A robot's tool shaft leaves the arm downward through a sleeve. This part closes the sleeve's mouth round the moving shaft. Heights are from the sleeve's end face.

- Sleeve: bore 72 mm H7, outside 84 mm, with three lugs reaching 46.5 mm from the axis. Three M3 threads at 120° on an 82 mm circle.
- Shaft: 20 mm, slides 200 mm and turns. Two ball grooves, 3.1 mm wide and 1.3 mm deep, run along it and pass through the cap over the whole stroke. It must not touch metal here.
- Wiper seal, 20 × 26 × 4 mm, pressed in from inside and held concentric with the shaft.
- A turning flange inside the sleeve comes down to 4 mm above the end face. It is 58 mm across and belongs to the spline nut, which turns with the shaft. Its lower face is plain from the shaft out to 35 mm across; beyond that lie four sunk screws.
- The load is the wiper's friction only.
- Grease must stay in and dust out. The part is seen and touched from below.
- One per robot, 300 robots a year.

The wiper only works if it runs true to the shaft, so its seat and the rim that centres the cap are turned together, from a sawn disc of 6061.

The rim enters the sleeve's bore with 0.04 mm of play. It is 8 mm high and stands round the turning flange. The middle is only 3 mm high, which leaves 1 mm under that flange. With a 3 mm plate below, the cap is 6 mm thick there, enough to sink the 4 mm wiper fully and keep a 2 mm floor under it. The shaft's hole in that floor is 21 mm, 0.5 mm clear all round.

The wiper alone would not keep grease in and dust out: being round, it leaves the shaft's two grooves open, 1.3 mm deep, and tongues on it can't fill them, because the shaft turns in it. Two more seals must therefore close the way above it. The spline nut's designer is asked to order the nut with an end seal that fills the grooves and turns with the shaft, flush with the flange and at most 28 mm across. Until the nut has it, the grooves stay open, and the cap does not keep grease in and dust out. Round that seal, an oiled felt ring rubs on the flange's plain face. It lies in a groove in the top of the cap's middle, 29 mm inside, 34 mm outside and 3 mm deep, which leaves 1.5 mm of wall round the wiper's seat. The felt is 5 mm high and has 3 + 1 = 4 mm of room, so the flange presses it by 1 mm.

The screw circle is almost as large as the sleeve itself, so the outline is milled to three lugs of 9 mm radius that match the sleeve's. A full disc would stand out between them. Tumbling takes off the sharp edges, and the cap is painted below and round its outline. The rim, the wiper's seat and the upper face are masked: 0.05 mm of paint on the rim would add 0.1 mm to its diameter, more than its play.

The model, in OpenSCAD:

```openscad
// Sleeve cap.

$fn = 192;

eps = 0.01;

CLEAR_M3 = 3.4;  // ISO 273 medium
FIT = 0.04;      // play of a spigot
LEAD_IN = 0.5;   // chamfer at a seat's mouth
SHAFT_D = 20;
B6811_OUTSIDE = 72;
SLEEVE_END_R = 42;
LUG_R = 9;
LUG_OUT = 46.5;
SLEEVE_BORE = B6811_OUTSIDE;
SLEEVE_BOLTS = ring(82, 3);
LID_T = 3;
LID_RIM = 8;
LID_HUB = 3;
WIPER_D = 26;
WIPER_T = 4;
// groove for a felt ring 5 high, which rubs on the turning flange
FELT_IN = 29;
FELT_OUT = 34;
FELT_DEEP = 3;

// The places on a bolt circle.
function ring(diameter, count, first = 0) =
    [for (k = [0 : count - 1])
        let (angle = first + 360 * k / count)
        diameter / 2 * [cos(angle), sin(angle)]];

// The sleeve cap's rim, which centres it in the sleeve's bore, and its hollow with the wiper's seat.
module lid_section() {
    c = LEAD_IN;
    rim = (SLEEVE_BORE - FIT) / 2;
    polygon([
        // outside
        [rim - c, LID_RIM],
        [rim, LID_RIM - c],
        [rim, 0],
        [LUG_OUT + 1, 0],
        [LUG_OUT + 1, -LID_T],
        // bore
        [SHAFT_D / 2 + 0.5, -LID_T],
        [SHAFT_D / 2 + 0.5, LID_HUB - WIPER_T],
        [WIPER_D / 2, LID_HUB - WIPER_T],
        [WIPER_D / 2, LID_HUB - c],
        [WIPER_D / 2 + c, LID_HUB],
        [rim - 3, LID_HUB],
        [rim - 3, LID_RIM]
    ]);
}

module lid_outline() {
    offset(r = -6) offset(delta = 6) {
        circle(SLEEVE_END_R);
        for (angle = [0, 120, 240])
            rotate(angle) translate([LUG_OUT - LUG_R, 0]) circle(LUG_R);
    }
}

module felt_groove() {
    translate([0, 0, LID_HUB - FELT_DEEP])
        linear_extrude(FELT_DEEP + 1)
            difference() {
                circle(d = FELT_OUT);
                circle(d = FELT_IN);
            }
}

difference() {
    intersection() {
        rotate_extrude() lid_section();
        translate([0, 0, -LID_T - eps])
            linear_extrude(LID_T + LID_RIM + 2 * eps) lid_outline();
    }
    for (p = SLEEVE_BOLTS)
        translate([p.x, p.y, -LID_T - eps])
            cylinder(d = CLEAR_M3, h = LID_T + 2 * eps);
    felt_groove();
}
```
